This pinion sits on a servo motor's shaft and drives the large gear that turns a robot's base. Distances run from the motor's mounting face.

- Motor shaft: 35 mm diameter, ending at 70, with a collar of 42 mm diameter up to 12. Key 10 x 8 x 45 mm, centred at 41. An M10 screw and a 52 mm washer clamp the pinion from the end.
- Mating gear: module 3, 76 teeth, 20 degrees, straight; 147 mm between axes; its teeth lie from 44 to 72.
- The pinion enters on the motor through a hole of 79 mm diameter.
- Torque: 90 N m peak, reversing. Speed: up to 4,000 rpm.
- It runs in grease in a closed housing.
- The shop can't grind gear teeth.
- Quantity: 40 a year.

The centre distance leaves no choice of tooth count: 2 x 147/3 - 76 = 22. The tip diameter is then 72 mm, which passes the 79 mm hole with 3.5 mm all round.

At 90 N m the tooth force is 90/0.033 = 2.7 kN. Reversing load and 4,000 rpm ask for hard flanks, so I use 16MnCr5, hobbed and then case-hardened. Only the bore is ground afterwards. The flanks keep their hardening distortion, a compromise in noise, and the teeth are thinned by 0.1 mm so that they don't bind.

The toothed part runs from 42 to 72 mm, 2 mm past the gear on the motor's side. Below it a plain hub of 54 mm diameter reaches down to the collar. That is smaller than the tooth root, 58.5 mm, so the hob runs out freely. The pinion ends 2 mm past the shaft, so the washer clamps the pinion and not the shaft. The keyway is broached right through.

CAD program (build123d, mm):

```python
"""Turret pinion."""

import math
from build123d import *

SHOULDER = (-390, 360)  # from the turret's underside
WRIST_DOWN = 160
PLAY, RUNNING, PRESS, LEAD = 0.05, 0.08, 0.08, 1  # off a shaft that slips in or runs, on one that is pressed; lead-in chamfer
SPIGOT_PLAY, SNUG = 0.2, 0.02  # off a large spigot; off a seat that grips a bought key or ring
CLEAR = {3: 3.4, 4: 4.5, 5: 5.5, 6: 6.6, 8: 9, 10: 11, 12: 13.5, 16: 17.5, 20: 22}
PLINTH_TOP = 440
LEG_H = 945
FOOT_SEAT = 1
TOP_T = 55
PEDESTAL_TOP = PLINTH_TOP - FOOT_SEAT + LEG_H + TOP_T
GEAR_CASE_H = 130
AXIS_1 = dict(case_d=480, case_h=72, spigot_d=400, spigot_h=40, case_screws=(220, 16, 12), case_grip=40, out_d=380, out_h=85, out_screws=(150, 12, 16),
              tube_d=90, tube_bore=80, gear_pilot=110, gear_screws=(66, 6, 8), gear_at=58, gear_w=28, module=3, teeth=76, pinion=22, ratio=49, motor_at=GEAR_CASE_H, seal=(110, 12),
              seal_lead=85.3, pin_angle=11.25, port_angle=101.25)
AXIS_4 = dict(case_d=230, case_h=36, spigot_d=182, spigot_h=22, case_screws=(103, 8, 10), case_grip=25, out_d=160, out_h=44, out_screws=(63, 6, 10),
              tube_d=60, tube_bore=50, gear_pilot=74, gear_screws=(46, 6, 6), gear_at=38, gear_w=20, module=2, teeth=84, pinion=22, ratio=20, motor_at=90, seal=(75, 8),
              seal_lead=56.1, pin_angle=0, port_angle=0)
TUBE_PROUD = 9
TURRET_Z = PEDESTAL_TOP + 80
TURRET_SEAT = PEDESTAL_TOP + AXIS_1["out_h"] - TURRET_Z
LARGE_MOTOR = dict(square=174, pilot=114.3, circle=200, screw=12, flange=12, length=235, cap_d=132, cap_h=52, shaft=35, shaft_l=70, collar=12, key=(10, 8, 45), end_screw=10)
SMALL_MOTOR = dict(square=130, pilot=110, circle=145, screw=8, flange=10, length=160, cap_d=108, cap_h=42, shaft=22, shaft_l=50, collar=10, key=(6, 6, 32), end_screw=8)
BASE_T = 43
NEAR_CHEEK = (185, 225)
TRUNNION = (246, 356)
EAR_T = 20
BEARING_S, BEARING_L = (45, 75, 20, 15.5), (65, 100, 23, 17.5)  # 32009 X and 32013 X: bore, outside, width, the cup's width
SHIM = 0.5
SEAL_S, SEAL_L = (50, 68, 7), (80, 100, 10)
CAGE_ROOM, CUP_LIP, KEEPER_D = 4, 3.5, 52  # what the cages leave free: beside a cup, inside its rim, and round a cone's small face
PIN_GRIP = 50
PIN_FLANGE_D = 94
PIN_FLANGE_T = 14
EYE_GAP = 2
EYE_W = 56
CAP_D = 110
CAP_T = 10
SHAFT_FLANGE_D = 140
LARGE_CAP_D = 140
FORK_OUT = 160
LUG_RADIUS = 250
BEARING_H, HUB_BEARING = (45, 85, 28), -122  # BS2-2209-2RS; its face toward the arm
HUB_POST_END = -113
HUB_PIN_D = 60
HUB_PIN_SUNK = 70
DRUM_Z = 50
DRUM_D = 246
DRUM_BORE = 214
DRUM_FRONT = -295
DRUM_BOSS = 126
DRUM_HEAD_T = 22
DRUM_NOSE = 60
ROD_D = 40
ROD_STUD = 30
BUSH_D = 44
WIPER, PISTON_T, SPRING_LONGEST, SPRING_STEP = (40, 50, 7), 22, 520, 6
OUTER_SPRING, INNER_SPRING = dict(d=202, wire=18, coils=8.5, free=690, raised=0), dict(d=158, wire=14, coils=10.5, free=660, raised=SPRING_STEP)
FOREARM_HUB = 108
FOREARM_TIP = 78
PLATE_HUB = (166, 245)
WRIST_UNDER = -100
WRIST_NEAR = 150
WRIST_FAR = -126
SLIP_STUB = (51, 14)
TOOL_D = 200
TOOL_T = 20
TOOL_PILOT = 100
HUB_D = 180
HUB_CAP_T = 12
BOTTOM_CAP_D = 162
HUB_SEAT = (120, 6)
ADAPTER_PILOT = 14
SPOT_FACE = 2
HOUSING_TOP = -400
HOUSING_T = 12
HOUSING_H = 140
SPINDLE_PLATE_T = 20
HOUSING_UNDER = HOUSING_TOP - HOUSING_T - HOUSING_H - SPINDLE_PLATE_T
MOTOR_SEAT = HOUSING_TOP - SPOT_FACE
QUILL_FACE = HOUSING_UNDER + SPOT_FACE
BEARING_B = (40, 68, 15)
QUILL_D = 88
QUILL_L = 100
QUILL_FLANGE = (150, 12)
QUILL_SEAT, QUILL_SLIDE, WAVE_SPRING = BEARING_B[1] - SNUG, BEARING_B[1] + SNUG, (57, 67, 3)  # the upper bearing locates; the lower one slides, under a wave spring
SPINDLE_FLANGE = (110, 12)
SPINDLE_PILOT = 50
NUT_H = 11
BRUSH_SHAFT = 19


def polar(radius, angle):
    return Vector(radius * math.cos(math.radians(angle)), radius * math.sin(math.radians(angle)))


def xy(point):
    return tuple(point)[:2]


def broken(profile, size=0.5):
    """A turned outline (r, z), anticlockwise, with its outside corners chamfered; a third number sets that corner's chamfer."""
    out, points = [], [Vector(*p[:2]) for p in profile]
    for k, here in enumerate(points):
        before, after = (points[k - 1] - here).normalized(), (points[(k + 1) % len(points)] - here).normalized()
        cut = profile[k][2] if len(profile[k]) > 2 else size
        if cut and here.X > 0 and after.cross(before).Z > 0.99:
            out += [xy(here + before * cut), xy(here + after * cut)]
        else:
            out.append(xy(here))
    return out


def half_section(profile, size=0.5):
    """The sketch that is revolved about Z."""
    return Face(Wire.make_polygon([(r, 0, z) for r, z in broken(profile, size)]))


HUB_STACK = SEAL_L[2] + 3


def tube_profile(bore, outside, length):
    return [(bore / 2, 0), (outside / 2, 0), (outside / 2, length), (bore / 2, length)]


def shaft_profile(flange_d, steps):
    """A flange under z = 0, then steps (diameter, end)."""
    profile, start = [(0, -PIN_FLANGE_T), (flange_d / 2, -PIN_FLANGE_T, LEAD), (flange_d / 2, 0)], 0
    for d, end in steps:
        profile, start = profile + [(d / 2, start), (d / 2, end, LEAD)], end
    return profile + [(0, start)]


def cap_profile(bearing, d, spigot, thickness, room):
    """z = 0 on the link; the spigot enters the bearings' bore."""
    radius = (bearing[1] - PLAY) / 2
    inner = bearing[1] / 2 - CUP_LIP
    return [(inner, -spigot), (radius, -spigot), (radius, 0), (d / 2, 0), (d / 2, thickness, 1.5), (0, thickness), (0, room), (inner, room)]


BEARINGS_FROM = EYE_GAP + SEAL_S[2] + CAGE_ROOM  # of a small pivot
BEARINGS_TO = BEARINGS_FROM + 2 * BEARING_S[2]
ELBOW_END, WRIST_END = PLATE_HUB[1] - HUB_STACK, WRIST_FAR - 1
ROD_SHORTEST = round((Vector(TRUNNION) - Vector(SHOULDER)).length) - LUG_RADIUS
SPRING_SEAT, ROD_NECK = DRUM_FRONT + 6, 58
ROD_L = ROD_SHORTEST + SPRING_SEAT + SPRING_LONGEST - ROD_NECK
KEEPER_T, LARGE_KEEPER_T = 5, 8
HUB_PIN_END, CAP_SPIGOT = HUB_POST_END - HUB_BEARING + BEARING_H[2] - 0.5, (HUB_SEAT[0] - PLAY) / 2
SPINDLE_SHOULDER = QUILL_FACE - QUILL_FLANGE[1]  # under the lower bearing
SPINDLE_END = MOTOR_SEAT - 42 - SPINDLE_SHOULDER


def cable_tube_profile(axis, seat, length, socket=None):
    """z = 0 under the collar; the seat is pressed in. The seal goes on over a cone of 20 degrees, DIN 3760; socket: a bore in that end."""
    d, bore, tip = axis["tube_d"], axis["tube_bore"] / 2, axis["seal_lead"]
    end = [(bore, socket[1] + 1 - length, 0), (socket[0] / 2, socket[1] + 1 - length), (socket[0] / 2, -length)] if socket else [(bore, -length, 1.5)]
    cone = round((d - tip) / 2 / math.tan(math.radians(20)), 1)
    return [*end, (tip / 2, -length), (d / 2, cone - length), (d / 2, -seat), ((d + 2 + PRESS) / 2, -seat), ((d + 2 + PRESS) / 2, 0), (d / 2 + 4, 0), (d / 2 + 4, 4), (bore, 4, 1.5)]


def spring_spigot(spring):
    return spring["d"] / 2 - spring["wire"] - 1


def pinion_profile(axis, motor):
    module, top = axis["module"], axis["motor_at"] - axis["gear_at"]
    tip, hub, low = module * (axis["pinion"] + 2) / 2, module * (axis["pinion"] - 4) / 2, top - axis["gear_w"] - 2
    return [(motor["shaft"] / 2, motor["collar"]), (hub, motor["collar"]), (hub, low), (tip, low, 0), (tip, top, 0), (motor["shaft"] / 2, top)]


def gear_profile(axis):
    bore, tip = axis["gear_pilot"] / 2, axis["module"] * (axis["teeth"] + 2) / 2
    recess, floor = axis["gear_screws"][0] + axis["gear_screws"][2], 10 - axis["gear_w"]  # for the screws' heads
    return [(bore, floor), (recess, floor), (recess, -axis["gear_w"]), (tip, -axis["gear_w"], 0), (tip, 0, 0), (bore, 0)]


PROFILES = {
    "pivot pin": shaft_profile(PIN_FLANGE_D, [(SEAL_S[0] - PLAY, PIN_GRIP + BEARINGS_FROM), (BEARING_S[0], PIN_GRIP + BEARINGS_TO - 0.5)]),
    "elbow shaft": shaft_profile(SHAFT_FLANGE_D, [(SEAL_L[0] - PLAY, FORK_OUT - FOREARM_HUB + HUB_STACK), (BEARING_L[0], FORK_OUT + ELBOW_END - SHIM)]),
    "wrist shaft": shaft_profile(SHAFT_FLANGE_D, [(SEAL_L[0] - PLAY, WRIST_NEAR - FOREARM_TIP + HUB_STACK), (BEARING_L[0], WRIST_NEAR - WRIST_END - SHIM)]),
    "trunnion pin": shaft_profile(PIN_FLANGE_D, [(SEAL_S[0] - PLAY, NEAR_CHEEK[0] + EAR_T - DRUM_Z - DRUM_BOSS - 0.3), (ROD_D - RUNNING, EAR_T + 27)]),
    "rod pin": [(0, -4), (38, -4), (38, 0), ((ROD_D - RUNNING) / 2, 0), ((ROD_D - RUNNING) / 2, 101, LEAD), (0, 101)],
    "pivot cap": cap_profile(BEARING_S, CAP_D, EYE_GAP + EYE_W - BEARINGS_TO - SHIM, CAP_T, 7),
    "elbow cap": cap_profile(BEARING_L, LARGE_CAP_D, 6, 18, 8),
    "keeper": tube_profile(CLEAR[10], KEEPER_D, KEEPER_T),
    "hub pin": [(0, -HUB_PIN_SUNK), ((HUB_PIN_D + PRESS) / 2, -HUB_PIN_SUNK, LEAD), ((HUB_PIN_D + PRESS) / 2, 0), (HUB_PIN_D / 2 + 4, 0), (HUB_PIN_D / 2 + 4, 3), (KEEPER_D / 2, 3), (KEEPER_D / 2, HUB_POST_END - HUB_BEARING),
                (BEARING_H[0] / 2, HUB_POST_END - HUB_BEARING), (BEARING_H[0] / 2, HUB_PIN_END, LEAD), (0, HUB_PIN_END)],
    "large keeper": [(0, 0), (41, 0), (41, LARGE_KEEPER_T), (0, LARGE_KEEPER_T)],
    "elbow sleeve": tube_profile(BEARING_L[0] + PLAY, SEAL_L[0] - PLAY, PLATE_HUB[0] - FOREARM_HUB + 2 * HUB_STACK),
    "wrist sleeve": tube_profile(BEARING_L[0] + PLAY, SEAL_L[0] - PLAY, -WRIST_END - FOREARM_TIP + HUB_STACK),
    "balancer head": [(WIPER[1] / 2, -DRUM_HEAD_T), (DRUM_D / 2 + 5, -DRUM_HEAD_T, LEAD), (DRUM_D / 2 + 5, 0), ((DRUM_BORE + 4 - SPIGOT_PLAY) / 2, 0), ((DRUM_BORE + 4 - SPIGOT_PLAY) / 2, 6),
                      (spring_spigot(OUTER_SPRING), 6), (spring_spigot(OUTER_SPRING), 6 + SPRING_STEP, LEAD), (spring_spigot(INNER_SPRING), 6 + SPRING_STEP), (spring_spigot(INNER_SPRING), 22, 2),
                      (36, 22), (36, DRUM_NOSE, LEAD), (BUSH_D / 2, DRUM_NOSE), (BUSH_D / 2, WIPER[2] - DRUM_HEAD_T), (WIPER[1] / 2, WIPER[2] - DRUM_HEAD_T)],
    "balancer rod": [(0, -ROD_STUD), (10, -ROD_STUD, 1.5), (10, -5, 1.5), (8, -5, 0), (8, 0), ((ROD_D - RUNNING) / 2, 0, LEAD), ((ROD_D - RUNNING) / 2, ROD_L - 8, LEAD), (0, ROD_L - 8)],
    "balancer piston": [(ROD_D / 2, -16), (spring_spigot(INNER_SPRING), -16, 2), (spring_spigot(INNER_SPRING), -SPRING_STEP), (spring_spigot(OUTER_SPRING), -SPRING_STEP, LEAD), (spring_spigot(OUTER_SPRING), 0),
                        (OUTER_SPRING["d"] / 2 + 1, 0), (OUTER_SPRING["d"] / 2 + 1, PISTON_T - 8), (CLEAR[20] / 2, PISTON_T - 8), (CLEAR[20] / 2, -8), (ROD_D / 2, -8)],
    "turret tube": cable_tube_profile(AXIS_1, BASE_T - TURRET_SEAT, TURRET_Z + BASE_T - PEDESTAL_TOP + GEAR_CASE_H + TUBE_PROUD),
    "wrist tube": cable_tube_profile(AXIS_4, 10, WRIST_DOWN + WRIST_UNDER - 6 + AXIS_4["motor_at"] + TUBE_PROUD, SLIP_STUB),
    "turret gear": gear_profile(AXIS_1), "wrist gear": gear_profile(AXIS_4),
    "turret pinion": pinion_profile(AXIS_1, LARGE_MOTOR), "wrist pinion": pinion_profile(AXIS_4, SMALL_MOTOR),
    "tool flange": [(AXIS_4["out_d"] / 2, -TOOL_T), (TOOL_D / 2, -TOOL_T), (TOOL_D / 2, 0, LEAD), (TOOL_PILOT / 2, 0), (TOOL_PILOT / 2, -6), (AXIS_4["tube_d"] / 2 + 1, -6),
                    (AXIS_4["tube_d"] / 2 + 1, 4 - TOOL_T), (AXIS_4["out_d"] / 2, 4 - TOOL_T)],
    "centring ring": tube_profile(76, TOOL_PILOT - PLAY, ADAPTER_PILOT + 5),  # bonded into the adapter with retaining compound, 1 clear of the floor of the flange's recess
    "quill": [(QUILL_SLIDE / 2, 0), (QUILL_FLANGE[0] / 2, 0), (QUILL_FLANGE[0] / 2, QUILL_FLANGE[1]), ((QUILL_D - PLAY) / 2, QUILL_FLANGE[1]), ((QUILL_D - PLAY) / 2, QUILL_L, LEAD), (QUILL_SEAT / 2, QUILL_L),
              (QUILL_SEAT / 2, QUILL_L - BEARING_B[2]), (30, QUILL_L - BEARING_B[2]), (30, BEARING_B[2] + WAVE_SPRING[2]), (QUILL_SLIDE / 2, BEARING_B[2] + WAVE_SPRING[2])],
    "spindle spacer": tube_profile(BEARING_B[0] + 0.3, 47, QUILL_L - 2 * BEARING_B[2]),
    "spindle": [(0, -24), ((SPINDLE_PILOT - PLAY) / 2, -24, LEAD), ((SPINDLE_PILOT - PLAY) / 2, -16), (SPINDLE_FLANGE[0] / 2, -16), (SPINDLE_FLANGE[0] / 2, -4), (24, -4), (24, 0), (BEARING_B[0] / 2, 0),
                (BEARING_B[0] / 2, QUILL_L - 3, 0), (18.8, QUILL_L - 3), (18.8, QUILL_L + 1), (20, QUILL_L + 1, 0), (20, QUILL_L + NUT_H + 1, LEAD), (BRUSH_SHAFT / 2, QUILL_L + NUT_H + 1), (BRUSH_SHAFT / 2, SPINDLE_END), (0, SPINDLE_END)],
    "top cap": [(CLEAR[16] / 2, -HUB_CAP_T - 5), (CAP_SPIGOT, -HUB_CAP_T - 5, LEAD), (CAP_SPIGOT, -HUB_CAP_T), (HUB_D / 2, -HUB_CAP_T), (HUB_D / 2, 0), (SPINDLE_PILOT / 2, 0), (SPINDLE_PILOT / 2, -9), (CLEAR[16] / 2, -9)],
    "bottom cap": [(CLEAR[16] / 2, -HUB_CAP_T - 5), (CAP_SPIGOT, -HUB_CAP_T - 5, LEAD), (CAP_SPIGOT, -HUB_CAP_T), (BOTTOM_CAP_D / 2, -HUB_CAP_T), (BOTTOM_CAP_D / 2, 0), (CLEAR[16] / 2, 0)],
}
BACKLASH = 0.1


def gear_outline(module, teeth):
    """Involute teeth of 20 degrees, one of them on +X."""
    pitch, angle = module * teeth / 2, math.radians(20)
    base, root, tip = pitch * math.cos(angle), pitch - 1.25 * module, pitch + module
    involute = lambda r: math.tan(a := math.acos(min(base / r, 1))) - a
    half = lambda r: math.degrees((math.pi * module / 2 - BACKLASH) / (2 * pitch) + involute(pitch) - involute(r))
    low = max(base, root)
    edges = []
    for k in range(teeth):
        at = 360 * k / teeth
        for side in (-1, 1):
            edges.append(Edge.make_three_point_arc(*(polar(r, at + side * half(r)) for r in (low, (low + tip) / 2, tip))))
            if low > root:
                edges.append(Edge.make_line(polar(root, at + side * half(low)), polar(low, at + side * half(low))))
        edges.append(Edge.make_line(polar(tip, at - half(tip)), polar(tip, at + half(tip))))
        edges.append(Edge.make_line(polar(root, at + half(low)), polar(root, at + 360 / teeth - half(low))))
    return Face(Wire(edges))


def keyway_top(shaft, key):
    """How far from the axis a hub's keyway reaches, DIN 6885."""
    return shaft / 2 + {10: 3.3, 6: 2.8}[key[0]]


name = "turret pinion"
axis = AXIS_1
motor = LARGE_MOTOR

with BuildPart() as pinion:
    revolve(half_section(PROFILES[name]), Axis.Z)
    extrude(gear_outline(axis["module"], axis["pinion"]), 100, both=True, mode=Mode.INTERSECT)
    Box(keyway_top(motor["shaft"], motor["key"]), motor["key"][0], 200, align=(Align.MIN, Align.CENTER, Align.CENTER), mode=Mode.SUBTRACT)

result = pinion.part
```
